- What it does: presses a round tube into a half-round seat, so that friction alone stops the tube from sliding or turning.
- Datum: the tube's axis. Tube 40 ±0.1 mm, drawn aluminium, not to be scored.
- The block opposite has its face 0.75 mm beyond the axis, and M10 threads 29.5 mm to each side.
- Screws: M10 x 40, heads and lock washers 16 mm across, washers 1.5 mm thick. At least 15 mm of thread must engage.
- Each screw pulls with 15 kN, and must load the tube, not the block.
- Some caps sit in pairs on a block 92 mm long.
- Needed: 1,600 a year.

The cap is an arch over the tube with an ear at each side. The crown is 12 mm thick and 30 mm wide; it bends when the two screws pull the ears down with 15 kN each, so I use 7075-T6. Fillets of 8 mm join arch and ears.

The ears rise 20 mm above the axis. With the washer, an M10 x 40 screw then reaches 18.5 mm past the axis and engages almost 18 mm. Spotfaces of 17 mm cut into the arch's flanks to seat the 16 mm heads.

The face stops 0.75 mm above the axis, so 1.5 mm stays open to the block and the tube takes the whole load. The seat opens in 20° tangent flanks, which keep the lips off an oversize tube. The outline is constant along the tube, so it would suit an extrusion, but 1,600 caps use only about 50 m a year. I mill them from bar and anodise them.

The model, in CadQuery:

```python
"""Tube cap."""

import math
import cadquery as cq

M10_CLEAR = 11
EDGE = 0.5
TUBE_D = 40
CLAMP_GAP = 1.5  # stays open between cap and seat, so that the screws load the tube
SPLIT = CLAMP_GAP / 2
SEAT_FLARE = 20
TUBE_CAP_L, TUBE_CAP_T, TUBE_CAP_EAR, TUBE_CAP_ARCH, TUBE_SCREW_AT = 76, 30, 20, 32, 29.5
CAP_FILLET, CAP_SPOTFACE = 8, 17


def polar(radius, angle):
    return radius * math.cos(math.radians(angle)), radius * math.sin(math.radians(angle))


def seat_cutter(d, thick):
    """A clamp's seat above its axis: the round, and a flank down to each lip."""
    x, y = polar(d / 2, SEAT_FLARE)
    lip = d / 2 / math.cos(math.radians(SEAT_FLARE))
    return (
        cq.Workplane("XZ", origin=(0, thick / 2, 0))
        .moveTo(x, y)
        .threePointArc((0, d / 2), (-x, y))
        .lineTo(-lip, 0)
        .lineTo(lip, 0)
        .close()
        .extrude(thick)
    )


def cap_body(seat_d, length, thick, ear, arch):
    below = cq.Workplane("XY").box(2 * length, 2 * thick, length).translate((0, 0, SPLIT - length / 2))
    roots = cq.selectors.BoxSelector((-arch, -thick, ear - 1), (arch, thick, ear + 1))
    return (
        cq.Workplane("XZ", origin=(0, thick / 2, 0))
        .circle(arch)
        .extrude(thick)
        .union(cq.Workplane("XY").box(length, thick, 2 * ear))
        .edges("|Y")
        .edges(roots)
        .fillet(CAP_FILLET)
        .cut(seat_cutter(seat_d, thick))
        .cut(below)
    )


seat_d = TUBE_D
length = TUBE_CAP_L
thick = TUBE_CAP_T
ear = TUBE_CAP_EAR
arch = TUBE_CAP_ARCH
screw_at = TUBE_SCREW_AT
screws = [(-screw_at, 0), (screw_at, 0)]

piece = cap_body(seat_d, length, thick, ear, arch).faces("<Y or >Y").edges().chamfer(EDGE)

spotfaces = (
    cq.Workplane("XY", origin=(0, 0, ear))
    .pushPoints(screws)
    .circle(CAP_SPOTFACE / 2)
    .extrude(arch)
)
holes = cq.Workplane("XY").pushPoints(screws).circle(M10_CLEAR / 2).extrude(2 * arch)

result = piece.cut(spotfaces).cut(holes)
```
